Six of these carry the upper deck of a small teaching robot above the lower one. Schools add that deck themselves, with a screwdriver and a small spanner.

- Both decks are acrylic, 2.4 to 3.6 mm thick, with 3.2 mm holes. Each end is held by an M3 x 8 screw through the deck.
- Measured from the lower deck's top, motor brackets rise 25 mm, and boards up to 25 mm tall must fit. The upper deck with its screw heads has to stay below 44 mm.
- The upper deck weighs 90 g and carries up to 0.5 kg.
- Indoor use; the upper deck may come off and on many times.
- 12,000 pieces a year.

The load is small: 0.59 kg is 5.8 N over six posts. Repeated screwing matters more, so the threads are cut in metal. Free-cutting brass comes as hexagon bar, which a spanner can hold, and each post is sawn, faced, drilled and tapped.

A length of 30 mm leaves 5 mm above the brackets and boards. With a 3.6 mm deck and a 2.4 mm screw head the top is at 36 mm, inside the 44 mm limit.

The hexagon is 5 mm across flats, which leaves 1 mm of wall outside an M3 thread. Through the thinnest deck an 8 mm screw reaches 5.6 mm into the post, so the thread is 7 mm deep and the drill goes to 9.5 mm. Two blind holes avoid drilling 2.5 mm through the whole 30 mm.

Both ends are alike, so a post cannot be fitted upside down. Their corners are chamfered, and the thread mouths have 0.3 mm lead-ins.

The part in OpenSCAD (millimetres):

```openscad
// Post.

$fn = 96;

M3_THREAD = 3;
POST_AF = 5;
POST_L = 30;
POST_CHAMFER = 0.3;
POST_THREAD = M3_THREAD;
POST_DRILL = 2.5;
POST_THREAD_L = 7;  // depths
POST_DRILL_L = 9.5;

flat = POST_AF / 2 - 0.1;
bore = POST_THREAD / 2;
drill = POST_DRILL / 2;
eps = 0.01;

module end_cut() {
    rotate_extrude() {
        polygon([[flat - eps, -eps], [flat + 1, -eps], [flat + 1, 1]]);
        polygon([
            [0, -eps], [bore + POST_CHAMFER + eps, -eps], [bore, POST_CHAMFER],
            [bore, POST_THREAD_L], [drill, POST_THREAD_L],
            [drill, POST_DRILL_L], [0, POST_DRILL_L + 0.3 * POST_DRILL]
        ]);
    }
}

module post() {
    difference() {
        linear_extrude(POST_L)
            circle(r = POST_AF / 2 / cos(30), $fn = 6);
        // both ends are turned alike
        end_cut();
        translate([0, 0, POST_L])
            mirror([0, 0, 1])
                end_cut();
    }
}

post();
```
